Seven thin leads, taped into a ribbon 6.4 mm high and 1.2 thick, coil on edge round a pan axis and then go up a hollow shaft with a 7 mm bore. I need the drum that holds the ribbon's inner end and turns with the shaft, ±175°, so that the leads don't twist in the bore.

Heights count from the circuit board below. A film covers the board to 0.5. The ribbon stands from 0.7 to 7.1. The shaft's brass nut, a 13 mm hexagon 2 mm thick, has its lower face at 10. A fixed cover, fitted after the drum from below, has a 20.5 mm hole from 7.8 to 9. Above 9.9 a fixed socket comes within 9.3 mm of the axis.

The leads may bend to a radius of 3.1 times their thickness: 3.7 mm for the thickest, which are 1.2 mm, and 1.9 mm for the two uppermost, which are 0.6 mm. Dry air, hardly any load; 25 a year.

The ribbon arrives on a tangent and has to leave along the axis, so the drum is mostly one curved slot. It is 1.6 mm wide and turns the ribbon inwards on a 3.8 mm radius, just above what the thickest leads allow. Silicone sets the ribbon in the middle of the slot: loose, it could slide, and against the inner wall it would bend to 3.6 mm. An 8 mm bore then lets the leads turn upwards into the shaft. The uppermost turns tightest, on 2.55 mm, which it can, being thin. The slot's mouth has a rounded lip of 0.4 mm to spare the leads.

That shape would be awkward to machine, so I print it in nylon.

The core is 19 mm across and starts at 0.9, which leaves 0.4 mm over the film. A 1.2 mm roof, 19.5 mm across, closes the slot above the ribbon and turns inside the cover's hole with 0.5 mm to spare; the cover can also drop over it. Above the roof the drum narrows to 17 mm, which clears the socket by 0.8 mm. A hexagon recess 1.8 mm deep fits the nut with 0.15 mm of play a side and is bonded there, so the drum follows the shaft.

CAD program (CadQuery, mm):

```python
"""Lead drum. It sits on the pan nut's hexagon. Its slot holds the ribbon's inner end, so the leads do not twist in the shaft."""

import math
import cadquery as cq

WEB_T = 3
SHAFT_TIP = -7
NUT_AF = 13
Z_PAN_SEAT = 178
SPACER_L = 12
PRINT_PLAY = 0.15
RIBBON_SLOT = 1.6
CASSETTE_WALL = 1.2
CASSETTE_EAR = 2
DRUM_D, DRUM_NECK_D, DRUM_BORE, DRUM_BEND, DRUM_LIFT, DRUM_H, DRUM_SOCKET, DRUM_LIP_R, DRUM_RIM = 19, 17, 8, 3.8, 0.9, 9.2, 1.8, 0.4, 0.25
Z_CONTROLLER = Z_PAN_SEAT - WEB_T - CASSETTE_EAR - SPACER_L

COIL_INNER = (DRUM_D + RIBBON_SLOT) / 2 + PRINT_PLAY
DRUM_RUN = math.sqrt((COIL_INNER - DRUM_BEND) ** 2 - DRUM_BEND**2)  # the ribbon runs so far straight from the axis, then bends onto the drum
DRUM_EXIT = -math.degrees(math.atan2(DRUM_RUN, DRUM_BEND))


def bend_point(radius, angle):
    """A point about the centre of the ribbon's bend."""
    a = math.radians(angle)
    return (DRUM_BEND + radius * math.cos(a), -DRUM_RUN + radius * math.sin(a))


nut, rim, roof = Z_PAN_SEAT + SHAFT_TIP - Z_CONTROLLER, DRUM_D / 2 + DRUM_RIM, DRUM_H - CASSETTE_WALL
half_slot = RIBBON_SLOT / 2
outer, inner = DRUM_BEND + half_slot, DRUM_BEND - half_slot
bend_middle = 270 + DRUM_EXIT / 2

slot = (
    cq.Workplane("XY", origin=(0, 0, DRUM_LIFT))
    .moveTo(-half_slot, 0)
    .lineTo(-half_slot, -DRUM_RUN)
    .threePointArc(bend_point(outer, bend_middle), bend_point(outer, DRUM_EXIT))
    .lineTo(*bend_point(inner, DRUM_EXIT))
    .threePointArc(bend_point(inner, bend_middle), (half_slot, -DRUM_RUN))
    .lineTo(half_slot, 0)
    .close()
    .extrude(roof - DRUM_LIFT)
)
core = (
    cq.Workplane("XY", origin=(0, 0, DRUM_LIFT))
    .circle(DRUM_D / 2)
    .extrude(roof - DRUM_LIFT)
    .cut(slot)
    .edges("|Z")
    .edges("<Y")
    .fillet(DRUM_LIP_R)
)

flange = cq.Workplane("XY", origin=(0, 0, roof)).circle(rim).extrude(CASSETTE_WALL)
neck = cq.Workplane("XY", origin=(0, 0, DRUM_H)).circle(DRUM_NECK_D / 2).extrude(nut + DRUM_SOCKET - DRUM_H)
socket = (
    cq.Workplane("XY", origin=(0, 0, nut))
    .polygon(6, (NUT_AF + 2 * PRINT_PLAY) / math.cos(math.pi / 6))
    .extrude(DRUM_SOCKET)
)
bore = cq.Workplane("XY").circle(DRUM_BORE / 2).extrude(nut + DRUM_SOCKET)

result = flange.union(neck).cut(socket).union(core).cut(bore)
```
